On top of a loading robot's column stands a servo motor, 302 mm high above the column's end, which a fitter must reach without taking off the long side covers. Those covers end 305 mm above the column's end, are 203 mm wide outside, and reach 182 mm forward of the column's axis, with 18 mm bevels at the front corners; the column's flat back face is 200 mm wide and 50 mm behind the axis. A loom about 30 mm thick leaves to the rear just above the column's end and must stay in place. Dust falls from above, and 60 are needed a year.

Top and back are the two sides left open, so one sheet with one bend closes both. It is laser cut from 1.5 mm DC01, folded to an L and powder coated.

The top is 203 mm wide, reaches to the covers' front and has its front corners cut at 18 mm. Its underside lies on the covers' edge, 3 mm above the servo. The back leg hangs down 60 mm past the column's end, where four M6 screws hold it to the column's back face, so it comes off alone.

A notch 90 mm wide rises from the lower edge to 70 mm above the column's end. Because it is open below, the cap lifts off over the loom without unplugging anything. The screw holes are 7.5 mm, to take up the tolerance of the fold.

CAD program (FreeCAD, mm):

```python
"""Column cap. Comes off by itself, for the lift's servo.

Origin on the column's axis, level with the covers' upper edge, 305 above the column's end; the front points to -x.
"""

import math

import FreeCAD as App
import Part
from FreeCAD import Vector


def both(size, centre=0):
    return [centre - size, centre + size]


WIDE = {5: 6.5, 6: 7.5}  # clearance in panels and across bends
COVER_T = 1.5
CARRIAGE_T = 25
SCREW_X = -32.5
COLUMN_TUBE = (100, 200, 6)
COLUMN_TOP = 2120
LIFT_FACE = -COLUMN_TUBE[0] / 2 - CARRIAGE_T
SHROUD_Z = 1565
SHROUD_H = 1720
SHROUD_BEVEL = 18
STRIP_T = 2
STRIP_SPACER = 15
SHROUD_FRONT = LIFT_FACE + 2 * SCREW_X - CARRIAGE_T - STRIP_SPACER - STRIP_T
SHROUD_TOP = SHROUD_Z + SHROUD_H / 2
COLUMN_CAP_SCREWS = (both(70), both(15, COLUMN_TOP - 30))


def prism(outline, way):
    return Part.Face(Part.makePolygon(outline + outline[:1])).extrude(way)


back, side, foot = COLUMN_TUBE[0] / 2 + COVER_T, COLUMN_TUBE[1] / 2 + COVER_T, COLUMN_TOP - 60 - SHROUD_TOP

# Sheet with one bend: inner radius COVER_T, outer radius 2 * COVER_T
bend_x, bend_z = back - 2 * COVER_T, -COVER_T


def bend_point(radius, angle):
    a = math.radians(angle)
    return Vector(bend_x + radius * math.cos(a), -side, bend_z + radius * math.sin(a))


outer = [bend_point(2 * COVER_T, a) for a in (0, 45, 90)]
inner = [bend_point(COVER_T, a) for a in (90, 45, 0)]
front_top = Vector(SHROUD_FRONT, -side, COVER_T)
front_bottom = Vector(SHROUD_FRONT, -side, 0)
foot_inner = Vector(back - COVER_T, -side, foot)
foot_outer = Vector(back, -side, foot)
section = Part.Wire([
    Part.LineSegment(foot_outer, outer[0]).toShape(),
    Part.Arc(*outer).toShape(),
    Part.LineSegment(outer[2], front_top).toShape(),
    Part.LineSegment(front_top, front_bottom).toShape(),
    Part.LineSegment(front_bottom, inner[0]).toShape(),
    Part.Arc(*inner).toShape(),
    Part.LineSegment(inner[2], foot_inner).toShape(),
    Part.LineSegment(foot_inner, foot_outer).toShape(),
])
cap = Part.Face(section).extrude(Vector(0, 2 * side, 0))

for s in both(1):
    cap = cap.cut(prism([
        Vector(SHROUD_FRONT, s * side, 0),
        Vector(SHROUD_FRONT, s * (side - SHROUD_BEVEL), 0),
        Vector(SHROUD_FRONT + SHROUD_BEVEL, s * side, 0),
    ], Vector(0, 0, COVER_T)))

# cable way
way = Part.makeBox(back, 90, 2 * 130, Vector(0, -90 / 2, foot - 130))
way = way.makeFillet(15, [e for e in way.Edges if e.BoundBox.XLength > 1])
cap = cap.cut(way)

for y in COLUMN_CAP_SCREWS[0]:
    for z in COLUMN_CAP_SCREWS[1]:
        cap = cap.cut(Part.makeCylinder(WIDE[6] / 2, COVER_T, Vector(back, y, z - SHROUD_TOP), Vector(-1, 0, 0)))

result = cap
Part.show(result)
```
